The part carries one motor of a small quadcopter and is clamped at its root between two flat plates. With the aircraft's centre as origin and y along the part, M3 screws cross it at (0, 9), (−0.85, 30) and (2.44, 21.4) mm; the first two clamp and the third only locates. The motor's axis is at (0, 107.5), with M3 screws on any bolt circle from 16 to 19 mm and a shaft clip that needs room below its base. Neighbouring roots begin at vertical planes through the origin, 38.5° from y on the −x side and 51.5° on the +x side. Thrust is 16 N upward, crashes bring 150 N, and with 40 g at the motor it may not resonate below 140 Hz. The same part must fit all four corners, two of them mirror images, and weigh at most 12.5 g; 12,000 are needed a year.

Stiffness at low mass decides the material: carbon fibre and epoxy sheet of at least 50 GPa and 600 MPa, filed as phenolic laminate, with its main fibres lengthwise. A beam 8 mm wide and 6 mm thick lifts 0.36 mm at 16 N over the 77.5 mm beyond the outer screw, which gives 167 Hz with 40 g, before the part's own mass is counted. At that screw's hole the stress is 48 MPa, so about 200 N breaks it.

It is routed flat, with 0.7 mm chamfers on both faces, so it can be turned over for the mirrored corners. The locating hole would break through the beam's edge (2.44 + 1.6 = 4.04 mm, against 4), so a bulge of 3.5 mm radius leaves 1.9 mm of wall. The root is mitred 0.15 mm short of each plane. Four slots, 3.2 mm wide, span the bolt circles round an 8 mm relief hole. The nose runs 20.7 mm past the motor's axis and meets obstacles before the motor does.

The part in CadQuery (millimetres):

```python
"""Arm. Both faces are alike, so one arm serves all four corners."""

import math
import cadquery as cq


def turned(vector, degrees):
    """The vector turned about Z."""
    c, s = math.cos(math.radians(degrees)), math.sin(math.radians(degrees))
    return cq.Vector(vector.x * c - vector.y * s, vector.x * s + vector.y * c)


STRAIGHT = 0
ARM_T = 6
DIAGONAL = 215
REACH = DIAGONAL / 2
ARM_ANGLE = 38.5  # from the length axis
BOARD_PITCH = 30.5  # 30.5 x 30.5 flight controller pattern, M3
INNER_REACH = 9
INNER = (INNER_REACH * math.sin(math.radians(ARM_ANGLE)), INNER_REACH * math.cos(math.radians(ARM_ANGLE)))
OUTER = (18, 24)
BOARD = (BOARD_PITCH / 2, BOARD_PITCH / 2)
CLEARANCE_D = 3.2
LEAD_IN = 0.3  # chamfer where a screw enters
ARM_W = 8
ARM_CHAMFER = 0.7
MITRE_GAP = 0.3  # between the mitred roots at the centre
ROOT_R = 1.5
BULGE_R, BULGE_BLEND = 3.5, 3
MOTOR_CIRCLES = (16, 19)  # M3 bolt circles of 22xx and 23xx motors
MOTOR_SLOT_W = CLEARANCE_D
MOTOR_RELIEF_D = 8
NOSE_HOLE_AT, NOSE_HOLE_L, NOSE_HOLE_W = 13.8, 8.6, 6.7
LOBE = MOTOR_CIRCLES[1] / 2 * math.cos(math.radians(45))
LOBE_R, SCALLOP_R = 4.2, 10
NECK_R, NECK_AT = 20, 24.5
NOSE_R, NOSE_CORNER = 14, (2.5, REACH + 16.4, 4)
ARM_HALF = [STRAIGHT, (ARM_W / 2 - ROOT_R, 0, ROOT_R), (ARM_W / 2 + NECK_R, REACH - NECK_AT, -NECK_R),
            (LOBE, REACH - LOBE, LOBE_R), -SCALLOP_R, (LOBE, REACH + LOBE, LOBE_R), NOSE_CORNER, NOSE_R]
ARM_HOLES = [turned(cq.Vector(hole), ARM_ANGLE).toTuple()[:2] for hole in (INNER, BOARD, OUTER)]  # the middle one takes the board screw


def blend(before, radius, after):
    """The circle of that radius which touches both its neighbours."""
    start, span = cq.Vector(before[:2]), cq.Vector(after[:2]) - cq.Vector(before[:2])
    near, far = abs(radius - before[2]), abs(radius - after[2])
    along = (near**2 - far**2 + span.Length**2) / (2 * span.Length)
    aside = math.copysign(math.sqrt(near**2 - along**2), radius)
    centre = start + span.normalized() * along + turned(span.normalized(), 90) * aside
    return centre.x, centre.y, radius


def tangent(first, second):
    """Start and end of the line that runs from one circle to the next."""
    span = cq.Vector(second[:2]) - cq.Vector(first[:2])
    sine = round((second[2] - first[2]) / span.Length, 12)
    left = turned(span.normalized(), 90 - math.degrees(math.asin(sine)))
    return cq.Vector(first[:2]) - left * first[2], cq.Vector(second[:2]) - left * second[2]


def outline(items):
    """The closed outline of tangent arcs and lines."""
    circles = [item if isinstance(item, tuple) else blend(items[k - 1], item, items[(k + 1) % len(items)])
               for k, item in enumerate(items) if item != STRAIGHT]
    runs = [tangent(circles[k - 1], circle) for k, circle in enumerate(circles)]
    path = cq.Workplane("XY").moveTo(runs[0][0].x, runs[0][0].y)
    for (start, end), following in zip(runs, runs[1:] + runs[:1]):
        if (end - start).Length > 0.001:
            path = path.lineTo(end.x, end.y)
        path = path.tangentArcPoint(following[0].toTuple()[:2], relative=False)
    return path.close()


def reflected(items):
    return [(-item[0], item[1], item[2]) if isinstance(item, tuple) else item for item in reversed(items)]


# bulge around the board screw, blended into the straight side
bulge_x, bulge_y = ARM_HOLES[1]
blend_x = ARM_W / 2 + BULGE_BLEND
blend_dy = math.sqrt((BULGE_R + BULGE_BLEND)**2 - (blend_x - bulge_x)**2)
bulge = [(blend_x, bulge_y - blend_dy, -BULGE_BLEND), (bulge_x, bulge_y, BULGE_R),
         (blend_x, bulge_y + blend_dy, -BULGE_BLEND)]

# quadrant that leaves the mitred root
quadrant = (
    cq.Workplane("XY")
    .box(DIAGONAL, DIAGONAL, ARM_T, centered=False)
    .translate((MITRE_GAP / 2, MITRE_GAP / 2, 0))
    .rotate((0, 0, 0), (0, 0, 1), ARM_ANGLE)
)

arm = (
    outline(ARM_HALF[:2] + bulge + ARM_HALF[2:] + reflected(ARM_HALF[1:-1]))
    .extrude(ARM_T)
    .intersect(quadrant)
)
arm = arm.edges("|Z").filter(lambda e: e.Center().y < INNER_REACH).fillet(ROOT_R)
arm = arm.faces("|Z").edges().chamfer(ARM_CHAMFER)

# screw holes, chamfered on both faces
arm = arm.cut(cq.Workplane("XY").pushPoints(ARM_HOLES).circle(CLEARANCE_D / 2).extrude(ARM_T))
arm = (
    arm.faces("|Z").edges("%CIRCLE")
    .filter(lambda e: abs(e.radius() - CLEARANCE_D / 2) < 0.001)
    .chamfer(LEAD_IN)
)

# motor relief, motor slots and nose hole
motor_cutouts = (
    cq.Workplane("XY", origin=(0, REACH, 0))
    .circle(MOTOR_RELIEF_D / 2)
    .polarArray(sum(MOTOR_CIRCLES) / 4, 45, 360, 4)
    .slot2D((MOTOR_CIRCLES[1] - MOTOR_CIRCLES[0]) / 2 + MOTOR_SLOT_W, MOTOR_SLOT_W)
    .pushPoints([(0, NOSE_HOLE_AT)])
    .ellipse(NOSE_HOLE_W / 2, NOSE_HOLE_L / 2)
    .extrude(ARM_T)
)

result = arm.cut(motor_cutouts)
```
